Design the joint between a drone's leg strut and the shaft that swings it. The shaft's axis is the datum.

- The shaft is drawn hexagon bar, 12 mm over its flats, up to 0.11 mm under size.
- The strut is an aluminium tube, 25 mm outside with a 0.8 mm wall, square to the shaft. It begins 28 mm from the axis.
- Along the shaft, a bearing flange stands 8.2 mm outboard of the strut's centre plane. The hanger that holds the bearing begins 10.2 mm outboard, and reaches 17 mm outward from the axis and up to the plate.
- A plate lies 15 mm above the axis. Over the strut it reaches only 18 mm outward; further out, its edge is 17 mm inboard of the strut's centre plane.
- The strut swings from 26 to 91 degrees from straight down.

The worst landing puts 79 N m on the shaft through one strut. The leg shouldn't rattle. We make 100 a year, for an aircraft short of mass.

One end grips a hexagon, the other a tube, at right angles. I turn and bore the socket from 6061-T6, then mill the eye from two sides.

The eye is 16 mm wide, which leaves 0.2 mm to the bearing flange. Its 11 mm radius passes under the plate. The hexagon is broached to 12.15 mm so that any drawn bar enters, and an M4 set screw on one flat takes out the play.

With the strut raised, the 30 mm barrel would hit the plate. So the shoulder starts 18.5 mm from the axis, 28 mm across, and widens to 30 mm over the next 2 mm. The barrel then rises beside the plate's edge, not under it. It also overlaps the bearing's hanger sideways, but the shoulder passes the hanger's edge with just over 1 mm to spare. The neck, 22 x 16 mm, sees 76 N m / 1,290 mm³ = 59 MPa.

The bore is 25.1 mm and 36 mm deep: 0.1 mm for epoxy, and length to carry bending. An M3 bolt crosses socket and tube in case the bond fails.

CAD program (build123d, mm):

```python
"""Leg socket."""

from build123d import *

EDGE = 0.4  # lead-in chamfer
BOND = 0.1  # play of a bonded tube in its socket
LEG_D = 25
EYE_W, LEG_EYE_R, SOCKET_D, SOCKET_NECK = 16, 11, 30, 28
SOCKET_SHOULDER, SOCKET_FLOOR, SOCKET_BOLT, SOCKET_END = 18.5, 28, 52, 64
CROSS_AF = 12
HEX_PLAY = 0.15


def half_section(points):
    """Radius and height of a turned piece."""
    with BuildSketch(Plane.XZ) as section:
        Polygon(*points, align=None)
    return section.sketch


def hex_bore():
    """For the cross shaft; two flats face along x."""
    with BuildSketch() as shape:
        RegularPolygon((CROSS_AF + HEX_PLAY) / 2, 6, major_radius=False, rotation=30)
    return shape.sketch


r, neck, bore, flat = SOCKET_D / 2, SOCKET_NECK / 2, (LEG_D + BOND) / 2, SOCKET_SHOULDER
with BuildPart() as socket:
    revolve(half_section([(0, -SOCKET_FLOOR), (bore, -SOCKET_FLOOR), (bore, EDGE - SOCKET_END), (bore + EDGE, -SOCKET_END), (r - EDGE, -SOCKET_END), (r, EDGE - SOCKET_END),
                          (r, -flat - 2), (neck, -flat), (0, -flat)]), Axis.Z)
    with BuildSketch(Plane.XZ):
        Circle(LEG_EYE_R)
        Rectangle(2 * LEG_EYE_R, flat, align=(Align.CENTER, Align.MAX))
        add(hex_bore(), mode=Mode.SUBTRACT)
    extrude(amount=EYE_W / 2, both=True)
    with Locations(Pos(-LEG_EYE_R, 0, 0) * Rot(0, -90, 0)):
        Hole(2, LEG_EYE_R - 2)  # for a set screw
    with Locations(Pos(0, 0, -SOCKET_BOLT) * Rot(90, 0, 0)):
        Hole(1.6)

result = socket.part
```
